Design the swivelling fork for a floor robot's front caster; 60,000 a year. Datum is the floor on the swivel axis. The fork turns freely in a round well, with its mouth 9.7 mm up and 38 mm wide, and its roof, which takes the thrust, at 27 mm and 37.4 mm wide. A 4 mm steel stem with a 6.8 mm head below hangs it from the roof. The stem turns in a 4.2 mm bore that runs 18 mm up from the roof, and a clip above it leaves 0.2 mm of float. It holds a roller 19 mm in diameter and 16 mm wide on a fixed 2.5 mm steel pin, 24 mm long. The load is about 6 N running and 30 N if the robot is set down on its nose. The caster must trail readily, and the fork must help the roller onto door sills 8 mm high. Floors are dusty and may be wet.

More trail makes a caster follow better, and the well sets its limit: with the pin 9 mm off the axis, the roller's rim comes to 18.5 mm, 0.5 mm inside the wall. The stem's play in its bore lets the rim lean out by 0.3 mm, which leaves 0.2 mm. The side that leads when the caster trails is a dome. It starts 3.6 mm above the floor and rises at about 30 degrees to beyond 8 mm, so a sill lifts the fork before the roller meets it. The wall is 1.8 mm, and the dome's 17.4 mm radius clears the narrowing well by 1.4 mm. Cheeks stand 17 mm apart and grip the pin, where they are 2.2 mm thick. The stem is pressed into 7 mm of hub; 30 N at 9 mm is 270 N mm, some 8 MPa on that bore. The recess round the stem's head is 9.4 mm wide at its mouth and tapers to 8.8 mm; its 0.8 mm cove leaves a flat 7.2 mm wide, on which the 6.8 mm head seats. With an 8 mm recess the flat would be only 5.8 mm wide, and the head would stop about 0.2 mm short and use up the clip's float. Acetal slides on the roof without grease and hardly swells in the wet. Moulding makes it in one piece, with a slide at each side for the pin's holes.

CAD program (build123d, mm):

```python
"""Caster body."""

from functools import cache
from math import atan2, degrees, hypot
from build123d import *

SIDES = (-1, 1)
DRAFT, DEEP_DRAFT = 1.0, 0.6
THIN_COVE = 0.8
PRESS = 0.04
LEAD_IN = 0.3  # chamfer at the mouth of a bore
CASTER_R = 17.4
CASTER_TRAIL = 9
CASTER_ROLLER_D, CASTER_ROLLER_W, CASTER_PIN, CASTER_CHEEK = 19, 16, 2.5, 6.6
CASTER_SKID = 3.5
CASTER_ROOF = 27
CASTER_CUP = 20
STEM_D = 4


def rect(x0, x1, y0, y1, r=0):
    with BuildSketch() as s:
        with Locations(((x0 + x1) / 2, (y0 + y1) / 2)):
            RectangleRounded(abs(x1 - x0), abs(y1 - y0), r) if r else Rectangle(abs(x1 - x0), abs(y1 - y0))
    return s.sketch


def discs(d, *centres):
    with BuildSketch() as s:
        with Locations(*[c[:2] for c in centres or [(0, 0)]]):
            Circle(d / 2)
    return s.sketch


def poly(*corners):
    """A polygon; a corner (x, y, r) is rounded."""
    with BuildSketch() as s:
        Polygon(*[c[:2] for c in corners], align=None)
        for x, y, r in (c for c in corners if len(c) > 2):
            fillet(s.vertices().sort_by_distance((x, y, 0))[0], r)
    return s.sketch


def merged(*sketches, both_sides=False):
    with BuildSketch() as s:
        for sketch in sketches:
            add(sketch)
        if both_sides:
            mirror(about=Plane.YZ)
    return s.sketch


def prism(sketch, z0, z1, angle=DRAFT, at=Location()):
    """The sketch extruded from z0, where it has its size, to z1; it narrows by the draft angle."""
    way, solids = (0, 0, 1 if z1 > z0 else -1), []
    for face in sketch.faces():
        solid = Solid.extrude(face.moved(Pos(0, 0, z0)), (0, 0, z1 - z0))
        if angle:
            solid = solid.draft([f for f in solid.faces() if abs(f.normal_at().Z) < 0.5], Plane((0, 0, z0), z_dir=way), angle)
        solids.append(solid.moved(at))
    return solids[0] if len(solids) == 1 else Compound(solids)


def pad(sketch, z0, z1, angle=DRAFT, at=Location()):
    add(prism(sketch, z0, z1, angle, at))


def pocket(sketch, z0, z1, angle=DRAFT, at=Location()):
    cut(prism(sketch, z0, z1, angle, at))


def cut(solids):
    add(solids, mode=Mode.SUBTRACT)


def bore(d, z0, z1, *centres, at=Location()):
    pocket(discs(d, *centres), z0, z1, 0, at)


def turned(*corners, centre=(0, 0)):
    """The profile (r, z) revolved about the upright through centre."""
    return Solid.revolve(poly(*corners).face().rotate(Axis.X, 90), 360, Axis.Z).rotate(Axis.Z, -90).moved(Pos(*centre))


def chamfered_bore(d, z0, z1, *centres, lead=LEAD_IN):
    """A bore with a lead-in at z0."""
    throat = z0 + (lead if z1 > z0 else -lead)
    cut([turned((0, z0), (d / 2 + lead, z0), (d / 2, throat), (d / 2, z1), (0, z1), centre=c[:2]) for c in centres or [(0, 0)]])


def creases(part, inside=True):
    """The edges of a part's sharp inside corners, or of its outside ones."""
    met, edges = {}, ShapeList()
    for face in part.faces():
        for edge in face.edges():
            other, middle = met.setdefault(edge, face), edge @ 0.5
            if other is not face and other.normal_at(middle).cross(face.normal_at(middle)).dot(edge % 0.5) * (1 if inside else -1) > 0.6:
                edges.append(edge)
    return edges


def at_level(edges, *levels):
    """Those that lie flat at one of these heights."""
    return edges.filter_by(lambda e: any(all(abs((e @ t).Z - z) < 0.01 for t in (0, 0.5, 1)) for z in levels))


def eased(form, r, *mouths):
    """A room or a hood with its corners rounded, but for those at these heights."""
    corners = lambda solid: creases(solid, False) - at_level(solid.edges(), *mouths)
    return [solid.fillet(r, corners(solid)) for solid in form.solids()]


def twins(*solids):
    return [s for solid in solids for s in (solid, solid.mirror(Plane.YZ))]


ALONG_X = Plane.YZ.location  # a sketch's x and y are the robot's y and z


def link(a, b, width):
    """A bar with round ends from a to b."""
    with BuildSketch() as s:
        with Locations(((a[0] + b[0]) / 2, (a[1] + b[1]) / 2)):
            SlotCenterToCenter(hypot(b[0] - a[0], b[1] - a[1]), width, rotation=degrees(atan2(b[1] - a[1], b[0] - a[0])))
    return s.sketch


@cache
def make_caster_body():  # on the swivel's axis, with the roller toward +y
    r, w, half, axle = CASTER_R, 1.8, CASTER_ROLLER_W / 2 + 0.4, (CASTER_TRAIL, CASTER_ROLLER_D / 2)
    bay = lambda m: merged(discs(2 * (r - w + m)) & rect(-30, 30, -1.5 - m, 30), discs(9.4 + 2 * m))  # the stem's head seats inside the cove
    dome = lambda m: turned((0, CASTER_SKID + m), (5.5 - m / 4, CASTER_SKID + m, 8 - m), (r - 0.2 - m, CASTER_SKID + 7.2 + m / 2, 4 - m), (r - m, CASTER_CUP + w), (0, CASTER_CUP + w))
    cheeks = lambda back, front, foot: twins(prism(rect(half + 0.05, half + 2.5, back, front), CASTER_CUP + 1, foot, DEEP_DRAFT))
    with BuildPart() as p:
        add(dome(0))  # it leads when the caster trails, and lifts the roller onto a sill
        cut(dome(w) - prism(bay(w + 0.2), CASTER_SKID - 1, CASTER_CUP + 3))
        fillet(creases(p.part), THIN_COVE)
        pad(discs(8.4), CASTER_CUP + 1, CASTER_ROOF)
        fillet(creases(p.part), THIN_COVE)
        cut(eased(prism(merged(bay(0), rect(-half - 1, half + 1, 0, 30)), CASTER_SKID - 1, CASTER_CUP) - cheeks(-3, 31, 0), THIN_COVE, CASTER_SKID - 1))
        add(cheeks(1, CASTER_TRAIL + 3, CASTER_CHEEK))
        chamfered_bore(STEM_D - PRESS, CASTER_CUP, CASTER_ROOF)
        bore(CASTER_PIN - PRESS, -half - 2.6, half + 2.6, axle, at=ALONG_X)
        for side in SIDES:
            pocket(link(axle, (axle[0], 0), CASTER_PIN + 1), side * (half + 2.6), side * 20, 0, ALONG_X)
    return p.part


result = make_caster_body()
```
